We need the worm for a turntable drive of 30 to 1. It meshes with a bronze wheel of 60 teeth, module 0.8, pressure angle 20 degrees, with a 10 degree right-hand helix, 48.74 mm pitch diameter and 50.3 outside, at 28.98 mm between axes. Along the worm from the mesh's centre, one 5 x 13 x 4 bearing has its inner face at -18 and the other at +24. On the plus side a coupling with a 5 mm bore starts at 32.5, and its set screw is at 36; the motor's shaft comes to within 43. The worm goes in sideways through a 13 mm bore. The table gives up to 1.8 N m, and the worm runs at 2,250 rpm in grease. Yearly need: 20.

Steel sliding on bronze at 2,250 rpm wears the pair unless the worm is hard and smooth. It is turned and threaded soft from 16MnCr5, case-hardened, then ground at both journals, with the flanks lapped and polished.

Sixty teeth at 30 to 1 need two starts. With the 10 degree angle that gives a pitch diameter of 1.6/sin 10° = 9.21 mm, which also fits the centre distance. The tips are 10.8 mm across and pass the 13 mm bore.

The thread is 16 mm long, because the wheel's rim spans 12.6 mm along the pitch line. Beside it the shaft drops to 6.8 mm, just under the 7.2 mm root, so the threading tool runs out freely; the same step forms the bearing shoulders.

The 5 mm journal on the motor's side carries 1.8/(30 x 0.6) = 0.1 N m, about 4 MPa in shear. The shaft ends at 41.5, with a flat 9 mm long for the coupling's screw.

The model, in FreeCAD:

```python
"""Worm."""

import math
import FreeCAD as App
import Part
from FreeCAD import Vector

LEAD_IN = 0.4
SHAFT_D, SHAFT_FLAT = 5, 2
HEAD_WIDTH = 60
WORM_MODULE, WORM_STARTS, HELIX, WORM_LENGTH, WORM_NECK, WHEEL_TEETH = 0.8, 2, 10, 16, 6.8, 60
WORM_PITCH_D, WHEEL_PITCH_D = WORM_MODULE * WORM_STARTS / math.sin(math.radians(HELIX)), WORM_MODULE * WHEEL_TEETH / math.cos(math.radians(HELIX))
WORM_LEAD = math.pi * WHEEL_PITCH_D * WORM_STARTS / WHEEL_TEETH
WORM_TAIL, WORM_END, WORM_FLAT, WORM_CHAMFER, MOUNT_SPIGOT = -22, 41.5, 9, 1, 2
WORM_BEARING = (5, 13, 4)
WORM_SHOULDERS = (WORM_TAIL + WORM_BEARING[2], HEAD_WIDTH / 2 - MOUNT_SPIGOT - WORM_BEARING[2])


def turned(*profile):
    """Revolves a profile of (diameter, z) or (diameter, z, chamfer) about Z."""
    points = [Vector(d / 2, 0, z) for d, z in chamfered(profile)]
    section = Part.Face(Part.makePolygon(points + points[:1]))
    return section.revolve(Vector(0, 0, 0), Vector(0, 0, 1), 360)


def chamfered(profile):
    points = []
    for k, (d, z, *cut) in enumerate(profile):
        for near in (profile[k - 1], profile[(k + 1) % len(profile)]) if cut else [None]:
            share = cut[0] / math.hypot((near[0] - d) / 2, near[1] - z) if cut else 0
            points.append((d + (near[0] - d) * share, z + (near[1] - z) * share) if cut else (d, z))
    return points


def tooth_gap(module, backlash, helix=0):
    """The gap of a rack or worm as (along, height over the pitch line), from its root to beyond the tips."""
    half = lambda h: (math.pi * module / 4 + backlash / 2 + h * math.tan(math.radians(20))) / math.cos(math.radians(helix))
    return [(side * half(h * module), h * module) for side, h in ((-1, -1.25), (1, -1.25), (1, 1.25), (-1, 1.25))]


def worm_profile():
    (near, far), half, top = WORM_SHOULDERS, WORM_LENGTH / 2, WORM_PITCH_D + 2 * WORM_MODULE
    return [(0, WORM_TAIL), (SHAFT_D, WORM_TAIL, LEAD_IN), (SHAFT_D, near), (WORM_NECK, near), (WORM_NECK, -half), (top, -half, WORM_CHAMFER),
            (top, half, WORM_CHAMFER), (WORM_NECK, half), (WORM_NECK, far), (SHAFT_D, far), (SHAFT_D, WORM_END, LEAD_IN), (0, WORM_END)]


gap = [Vector(WORM_PITCH_D / 2 + h, 0, along) for along, h in tooth_gap(WORM_MODULE, 0, HELIX)][::-1]
sweep = Part.BRepOffsetAPI.MakePipeShell(Part.Wire(Part.makeHelix(WORM_LEAD, WORM_LEAD, WORM_PITCH_D / 2).Edges))
sweep.setBiNormalMode(Vector(0, 0, 1))
sweep.add(Part.makePolygon(gap + gap[:1]))
sweep.build()
sweep.makeSolid()
groove = sweep.shape()

worm = turned(*worm_profile())
for start in range(WORM_STARTS):
    for turn in range(-2, 2):
        place = App.Placement(Vector(0, 0, turn * WORM_LEAD), App.Rotation(Vector(0, 0, 1), start * 360 / WORM_STARTS))
        worm = worm.cut(groove.transformed(place.toMatrix()))
worm = worm.cut(Part.makeBox(SHAFT_D - SHAFT_FLAT, 2 * SHAFT_D, WORM_FLAT, Vector(SHAFT_FLAT, -SHAFT_D, WORM_END - WORM_FLAT)))

result = worm
Part.show(result)
```
